Each door closer has two pivots where a steel eye swings on a steel pin, and each needs a bush: 100,000 a year.

The eye is wrapped from 2 mm strip, 11.5 mm inside, 15.5 mm outside and 11 mm high. It isn't a full ring: toward the arm, about 100° of it is open, where the strip's two ends run off to the arm. The pin is 8.85 mm in diameter and stands between two flat steel faces 12.2 mm apart. The bush must stay in the eye, keep it off the lower face and carry the arm's weight there.

The side load is 580 N at worst. The pivot swings through up to 165°, for 500,000 door cycles, from -20 to 50 °C, and nobody will ever oil it. It shouldn't squeak.

Running dry against steel points to a plastic, and acetal slides well and is stiff enough: 580 N over 8.85 × 11 mm is about 6 MPa. That load comes when the door is forced shut, and pushes the pin toward the eye's open side. There the bush's wall holds the pin like a sling: 580 / (2 × sin 50°) is about 380 N, which over 1.2 × 11 mm makes 29 MPa. Acetal yields at about 60 MPa, and at about 45 when it is 50 °C warm.

The bush is injection-moulded. Outside it measures 11.6 mm, 0.1 mm over the eye, so it presses in and stays. A chamfer at the top starts it. That seat has no draft, because the mould parts along the bush's axis; only the bore tapers, from 9.0 mm at the top to about 9.2 mm at the foot, to release the core pin.

The wall is an even 1.3 mm or so. At the bottom, a flange 14 mm across and 0.8 mm thick lies between the eye and the lower face. It makes the bush 11.8 mm tall, which leaves 0.4 mm of end play between the faces.

The model, in CadQuery:

```python
"""Pivot bush. Pressed into the knuckle's eye from below; its flange carries the forearm"""

from math import radians, tan
import cadquery as cq

EYE_D = 15.5
KNUCKLE_T = 2
KNUCKLE_H = 11
LINER_BORE, LINER_GRIP, LINER_FLANGE_D, LINER_FLANGE_T = 9, 0.1, 14, 0.8

inside, outside, flange, end = LINER_BORE / 2, (EYE_D + LINER_GRIP) / 2 - KNUCKLE_T, LINER_FLANGE_D / 2, KNUCKLE_H / 2
foot, draft = -end - LINER_FLANGE_T, (KNUCKLE_H + LINER_FLANGE_T) * tan(radians(0.55))

liner = (
    cq.Workplane("XZ")
    .polyline([
        (inside, end), (inside + draft, foot + 0.3), (inside + draft + 0.3, foot), (flange, foot), (flange, -end), (outside, -end),
        (outside, end - 1), (outside - 0.4, end),
    ])
    .close()
    .revolve(360, (0, 0, 0), (0, 1, 0))
)

result = liner
```
